Half of the swinging jaw of a hand-lever sheet shear, this part carries the upper blade and slides flat on the side of a fixed fin; 2,000 a year. From the rear pivot's axis and the fin's face, the front pivot is 100.8 mm ahead and 38.7 mm up, both with 14.9 mm shanks, and the middle of the blade's cutting edge is 64 mm ahead, 24.5 mm down and 19 mm out, rising 21° forward. The blade is 92 mm long, 17.5 mm deep and 5 mm thick, curved to 400 mm at its edge, tipped 10° and held by three M5 countersunk screws from below; it brings 3 kN upwards and a side thrust towards the fin, passes a fixed blade at 0.3 mm, and a lever with a 26 mm collar, 25 mm from the front pivot, leans back over the part to 91° from the line of the pivots.

The blade stands 19 mm out from the fin, so a flat plate won't reach it. I use a 10 mm plate whose lower edge flares outwards into a curved foot over the blade. That suits a sand casting laid on its flat back, and ductile iron takes the bending.

The back is milled to slide on the fin, and both 15 mm bores are made in one set-up, so that their spacing holds. The foot's seat follows the blade's curve. Behind the blade stands a 3 mm shoulder, which locates it and takes the side thrust off the screws. The foot's lip stays 1.3 mm behind the cutting face, so only the blade comes near the fixed one.

The upper outline is hollowed behind the front boss, where the raised lever's collar comes down. The three screw holes are tapped 8.5 mm deep, and their drill just breaks out of the flare.

The part in FreeCAD (millimetres):

```python
"""Blade holder. The origin is on the rear pivot's axis in the middle of the fin, whose face lies at z = 7; x points forward, y up and z out from the fin."""

import FreeCAD as App
import Part
from FreeCAD import Vector
from math import asin, atan2, cos, degrees, hypot, radians, sin, tan

DRAFT = 1.2
STOCK = 2
FIN_T = 14
PLAY = 0.03
HOLDER_T = 10
BORE = 15
REAR_R, FRONT_R = 13.5, 15  # bosses round the two bolts
SHEAR_Z = 26
CHEEK = FIN_T / 2 + PLAY  # the holder's back, which slides on the fin
MODULE = 4
PINION_Z = 14
SECTOR_Z = 40
SPAN = MODULE * (PINION_Z + SECTOR_Z) / 2
OPEN = 21
BEVEL = 10
UPPER_W = 17.5
UPPER_T = 5
UPPER_R = 400
UPPER_MID = (64, -24.5)
UPPER_SLOPE = 21
SCREW_ANGLES = [-2.6 + 4 * k for k in range(3)]
SCREW_IN = 9.5
SCREW_TAP, SCREW_DRILL = 8.5, 12  # depths from the seat; the drill just breaks out of the flare
FLARE_LAND, FLARE_H, BLADE_PROUD = 2.5, 20, 1.3
SHOULDER_H = 3  # behind the upper blade: locates it and takes the side thrust

X, Z = Vector(1, 0, 0), Vector(0, 0, 1)


def spoke(radius, angle):
    return radius * cos(radians(angle)), radius * sin(radians(angle))


def place(position, axis=Z, angle=0):
    return App.Placement(Vector(*position), App.Rotation(axis, angle))


FRONT = spoke(SPAN, OPEN)
BOLTS = [(0, 0), FRONT]
UPPER = place((*UPPER_MID, SHEAR_Z), Z, UPPER_SLOPE) * place((0, 0, 0), X, BEVEL)  # the middle of the blade's cutting edge, sloped and tipped as the blade is
SCREWS = [place((0, UPPER_R, -SCREW_IN), Z, a) * place((0, -UPPER_R, 0), X, 90) for a in SCREW_ANGLES]
REAR_BOSS, FRONT_BOSS = (0, 0, REAR_R), (*FRONT, FRONT_R)
HOLDER_OUTLINE = [REAR_BOSS, (30, -6, -7.5), (38, -30, 3), (99, -5, 3), (106, 14, -8), FRONT_BOSS, (76, 89, -39), (38.5, 61, 7.5), (68, -7, 81)]


def belt(rounds, z):
    """The outline, at height z, of a row of rounds that are joined by tangents."""
    ways, tangents = [], []
    for (x0, y0, r0), (x1, y1, r1) in zip(rounds, rounds[1:] + rounds[:1]):
        way = degrees(atan2(y1 - y0, x1 - x0) + asin((r0 - r1) / hypot(x1 - x0, y1 - y0)))
        (dx0, dy0), (dx1, dy1) = spoke(r0, way - 90), spoke(r1, way - 90)
        ways.append(way)
        tangents.append((Vector(x0 + dx0, y0 + dy0, z), Vector(x1 + dx1, y1 + dy1, z)))
    edges = []
    for k, (start, end) in enumerate(tangents):
        following = (k + 1) % len(rounds)
        x, y, r = rounds[following]
        turn = (ways[following] - ways[k]) % 360
        if r < 0:  # a hollow, which turns clockwise
            turn -= 360
        dx, dy = spoke(r, ways[k] - 90 + turn / 2)
        edges.append(Part.LineSegment(start, end).toShape())
        edges.append(Part.Arc(end, Vector(x + dx, y + dy, z), tangents[following][0]).toShape())
    return edges


def drafted_belt(rounds, z, height):
    """A solid on the belt at height z, whose sides lean in by the draft."""
    inset = height * tan(radians(DRAFT))
    foot = belt(rounds, z)
    top = belt([(x, y, r - inset) for x, y, r in rounds], z + height)
    faces = [Part.Face(Part.Wire(foot)), Part.Face(Part.Wire(top))]
    for low, high in zip(foot, top):
        a, b = low.valueAt(low.FirstParameter), low.valueAt(low.LastParameter)
        c, d = high.valueAt(high.LastParameter), high.valueAt(high.FirstParameter)
        if isinstance(low.Curve, Part.Circle):
            angle = degrees(low.LastParameter - low.FirstParameter)
            faces.append(Part.LineSegment(a, d).toShape().revolve(low.Curve.Center, low.Curve.Axis, angle))
        else:
            faces.append(Part.Face(Part.makePolygon([a, b, c, d, a])))
    return Part.makeSolid(Part.makeShell(faces))


def holder_casting():
    """With stock on its back and under its foot."""
    back, face, lip = CHEEK - STOCK, CHEEK + HOLDER_T, SHEAR_Z - BLADE_PROUD
    # plate and flare, which follows the blade's curve
    seat = UPPER_R - UPPER_T
    points = [(seat - 100, back), (seat + 15, back), (seat + 15, lip), (seat - FLARE_LAND, lip), (seat - FLARE_H, face), (seat - 100, face)]
    section = Part.Face(Part.makePolygon([Vector(0, r, z) for r, z in points + points[:1]]))
    plate = section.revolve(Vector(0, 0, 0), Z, 360)
    bends = [
        e for e in plate.Edges
        if isinstance(e.Curve, Part.Circle) and seat - FLARE_H - 1 < e.Curve.Radius < seat
    ]
    plate = plate.makeFillet(4, bends)
    plate.Placement = place((*UPPER_MID, 0), Z, UPPER_SLOPE) * place((0, UPPER_R, 0))

    casting = plate.common(drafted_belt(HOLDER_OUTLINE, back, SHEAR_Z))
    return casting.makeFillet(2, [e for e in casting.Edges if e.CenterOfMass.z > face - 0.1])


holder = holder_casting().cut(Part.makeBox(400, 400, CHEEK, Vector(-200, -200, 0)))
for x, y in BOLTS:
    holder = holder.cut(Part.makeCylinder(BORE / 2, SHEAR_Z, Vector(x, y, 0)))

# blade seat, its shoulder and its screws
for radius, depth in ((UPPER_R - UPPER_T, UPPER_W), (UPPER_R - UPPER_T + SHOULDER_H, SHEAR_Z)):
    ring = Part.makeCylinder(UPPER_R + 10, 2 * depth).cut(Part.makeCylinder(radius, 2 * depth))
    ring.Placement = UPPER * place((0, UPPER_R, -depth))
    holder = holder.cut(ring)

screw_profile = [
    (0, 0),
    (2.5, 0),
    (2.5, -UPPER_T - SCREW_TAP),
    (2.1, -UPPER_T - SCREW_TAP),
    (2.1, -UPPER_T - SCREW_DRILL),
    (0, -UPPER_T - SCREW_DRILL - 2.1 * tan(radians(31))),
]
screw_hole = Part.Face(
    Part.makePolygon([Vector(0, r, z) for r, z in screw_profile + screw_profile[:1]])
).revolve(Vector(0, 0, 0), Z, 360)
for screw in SCREWS:
    hole = screw_hole.copy()
    hole.Placement = UPPER * screw
    holder = holder.cut(hole)

result = holder.removeSplitter()
Part.show(result)
```
